Four of these hold a baby bath down on two painted steel rails, 20 mm in diameter: 120,000 a year. Measured from the rail's axis, the bath offers a boss face 19.4 mm above, with a pilot for a 3.5 mm tapping screw (head 6.7 mm across, 2.9 mm high), and a flat rib across the rail, 25.5 mm along it from the screw. The rim leaves 15 mm to each side of the axis, and its skirt ends 2.6 mm above it. The clip snaps on when the bath is pressed down, comes off by hand one at a time, and slides along the rail as the bath shrinks or warms. A lean on the bath's end pulls up to 36 N on it, sometimes with soap on the rail.

The clip must spring open again and again and slide on paint, so it is acetal, moulded as a C round the rail. It is drawn along the rail, with a side pin for the screw's hole.

The wall is 3.8 mm, and the jaws are 0.1 mm clear of the rail at its sides. The jaws wrap 25 degrees below the rail's middle, then turn outward as lips that lead it in. The throat is 17.4 mm, so each jaw gives 1.3 mm as the rail passes.

The back bends with the jaws, and the screw's hole weakens it. It is therefore 50 mm wide, which also brings its end within 0.5 mm of the rib that stops it from turning. Below the skirt the jaws are 22 mm wide. The back lies 5.6 mm above the rail, which clears the screw's head.

I estimate that it holds 50 N dry and 36 N soapy. The soapy case has no margin, and needs a test.

CAD program (OpenSCAD, mm):

```openscad
// Rail clip. A C round a rail along Z, with its back toward Y. Back and jaws spring open together; the lips lead the rail in.

$fn = 96;
eps = 0.01;

TUBE_D = 20;
// the rails top a folding stand: its pivot's height above the ground, and its open legs' lean from upright in degrees
PIVOT_Z = 540;
LEAN = 32.5;
RAIL_UP = 438;
JAW_W = 22;
CLIP_T = 3.8;
CLIP_PLAY = 0.1;
CLIP_W = 50;  // of the springy back, inside the rim
// centre line: height of the back, its bends, each jaw's wrap under the rail, its lip
CLIP_BACK = 17.5;
CLIP_BEND = 9;
WRAP = 25;
LIP_R = 3;
LIP_TURN = 55;
TAPER = 0.5;  // degrees, from the middle toward both ends
SCREW_HOLE = 3.9;
RAIL_Z = PIVOT_Z + RAIL_UP * cos(LEAN);
SKIRT_Z = 912;

function polar(radius, angle, centre = [0, 0]) =
    centre + radius * [cos(angle), sin(angle)];

// first = 1 leaves out the point shared with the arc before
function arc(radius, from, to, centre = [0, 0], first = 0) =
    let (n = ceil(abs(to - from) * $fn / 360))
    [for (i = [first : n]) polar(radius, from + (to - from) * i / n, centre)];

r = TUBE_D / 2 + CLIP_PLAY + CLIP_T / 2;
bend_centre = [r - CLIP_BEND, CLIP_BACK - CLIP_BEND];
lip_centre = polar(r + LIP_R, -WRAP);
lip_start = 180 - WRAP;
lip_stop = lip_start + LIP_TURN;
lip_end = polar(LIP_R, lip_stop, lip_centre);

// right half of the C, t to each side of its centre line: down the outside, round the lip, up the inside
function half_outline(t) = concat(
    arc(CLIP_BEND + t, 90, 0, bend_centre),
    arc(r + t, 0, -WRAP),
    arc(LIP_R - t, lip_start, lip_stop, lip_centre, first = 1),
    arc(t, lip_stop - 180, lip_stop - 360, lip_end, first = 1),
    arc(LIP_R + t, lip_stop, lip_start, lip_centre, first = 1),
    arc(r - t, -WRAP, 0, first = 1),
    arc(CLIP_BEND - t, 0, 90, bend_centre)
);

function outline(t) =
    let (half = half_outline(t))
    concat(half, [for (i = [len(half) - 1 : -1 : 0]) [-half[i].x, half[i].y]]);

module clip() {
    levels = [-CLIP_W / 2, 0, CLIP_W / 2];
    n = len(outline(CLIP_T / 2));
    polyhedron(
        points = [
            for (z = levels)
                for (p = outline(CLIP_T / 2 - abs(z) * tan(TAPER)))
                    [p.x, p.y, z]
        ],
        faces = concat(
            [[for (i = [n - 1 : -1 : 0]) i]],
            [
                for (k = [0, 1])
                    for (i = [0 : n - 1])
                        let (j = (i + 1) % n, low = k * n, high = low + n)
                        each [
                            [high + j, high + i, low + i],
                            [high + j, low + i, low + j]
                        ]
            ],
            [[for (i = [0 : n - 1]) 2 * n + i]]
        ),
        convexity = 6
    );
}

// below the tub's skirt the jaws are narrower than the back
module jaw_cut() {
    rotate([90, 0, 90])
        linear_extrude(2 * TUBE_D, center = true)
            polygon([
                [-TUBE_D, JAW_W / 2],
                [SKIRT_Z - RAIL_Z, JAW_W / 2],
                [CLIP_BACK - CLIP_BEND, CLIP_W / 2],
                [CLIP_BACK - CLIP_BEND, CLIP_W / 2 + eps],
                [-TUBE_D, CLIP_W / 2 + eps]
            ]);
}

module screw_hole() {
    translate([0, CLIP_BACK, 0])
        rotate([90, 0, 0])
            cylinder(d = SCREW_HOLE, h = 2 * CLIP_T, center = true);
}

difference() {
    clip();
    jaw_cut();
    mirror([0, 0, 1]) jaw_cut();
    screw_hole();
}
```
